This is the printed face of a centrifuge's control panel, which the user presses, reads and wipes with ethanol. It lies in a flat recess; from the middle of the recess's lower edge (x across, y up, mm), the recess is 207 wide, widens by 0.6 degrees at each side, has lower corners of 26 radius and stays flat up to y 130. Seven key switches stand at x -69, -45, -9.5, 14.5, 50.5 and 74.5, y 41, and at x 74.5, y 77.5, with stems 0.7 proud of the recess; their travel is 0.3. Digits 41 x 16 and 20 x 16 show at x -57 and 3, y 74.5, behind a clear pane, and 3 mm lamps at x -25.5, y 69.5 and 80, and x 69.5 and 79.5, y 59.5, behind the same pane. The film is glued to the recess and to the pane, which lies flush in it. Annual quantity: 3,000.

One sheet of polyester film covers every key gap, so liquid can't get in beside the keys, and PET stands ethanol. At 0.254 mm it is thin enough to flex by the 0.4 mm that a press takes: 0.1 mm down to the stem and the switch's 0.3 mm.

The keys are embossed hot as hollow pads of 17 x 13 mm, with sides sloping by 15 degrees so that they leave the tool. They rise 0.8 mm. The hollow clears the stems by 0.1 mm, so no switch is held down, yet the finger meets the stem almost at once.

Outline and windows are routed after embossing, which keeps them true to the keys. The outline stays 0.4 mm inside the recess and ends at y 124, short of where the flat stops. The windows, 44.5 x 19.5 and 21.5 x 19.5 mm, leave a margin round the digits; the lamps get 4 mm holes.

CAD program (build123d, mm):

```python
"""Overlay."""

from math import radians, tan
from build123d import *

RIB_DRAFT = 0.6
PANEL_W = 207
PANEL_R = 26
OVERLAY_H = 124
FILM = 0.254
KEY_W = 17
KEY_H = 13
KEY_R = 2.5
KEY_RISE = 0.8
KEYS = [(u, 41) for u in (-69, -45, -9.5, 14.5, 50.5, 74.5)] + [(74.5, 77.5)]
LAMPS = [(-25.5, 80), (-25.5, 69.5), (69.5, 59.5), (79.5, 59.5)]
DIGIT_V, SPEED_U, TIME_U, READOUT_H = 74.5, -57, 3, 19.5
READOUTS = [(SPEED_U, 44.5), (TIME_U, 21.5)]
CUT = Mode.SUBTRACT


def panel_outline(grow, height):
    with BuildSketch() as outline:
        half, flare = PANEL_W / 2 + grow, height * tan(radians(RIB_DRAFT))
        Polygon((-half, -grow), (half, -grow), (half + flare, height), (-half - flare, height), align=None)
        fillet(outline.vertices().group_by(Axis.Y)[0], PANEL_R + grow)
    return outline.sketch


def panel_windows(grow=0):
    with BuildSketch() as windows:
        for u, width in READOUTS:
            with Locations((u, DIGIT_V)):
                RectangleRounded(width + 2 * grow, READOUT_H + 2 * grow, 1.2 + grow)
        with Locations(LAMPS):
            Circle(2 + grow)
    return windows.sketch


def overlay_blank():
    with BuildSketch() as blank:
        add(panel_outline(-0.4, OVERLAY_H))
        fillet(blank.vertices().group_by(Axis.Y)[-1], 1.5)
        add(panel_windows(), mode=CUT)
    return blank.sketch


def key_pads(inset):
    """The embossed keys, so far inside the film's face."""
    with BuildPart() as pads:
        with BuildSketch(Plane.XY.offset(FILM - inset)), Locations(KEYS):
            RectangleRounded(KEY_W - 1.5 * inset, KEY_H - 1.5 * inset, KEY_R - inset)
        extrude(amount=KEY_RISE, taper=15)
    return pads.part


with BuildPart() as overlay:
    extrude(overlay_blank(), FILM)
    add(key_pads(0))
    add(key_pads(FILM), mode=CUT)

result = overlay.part
```
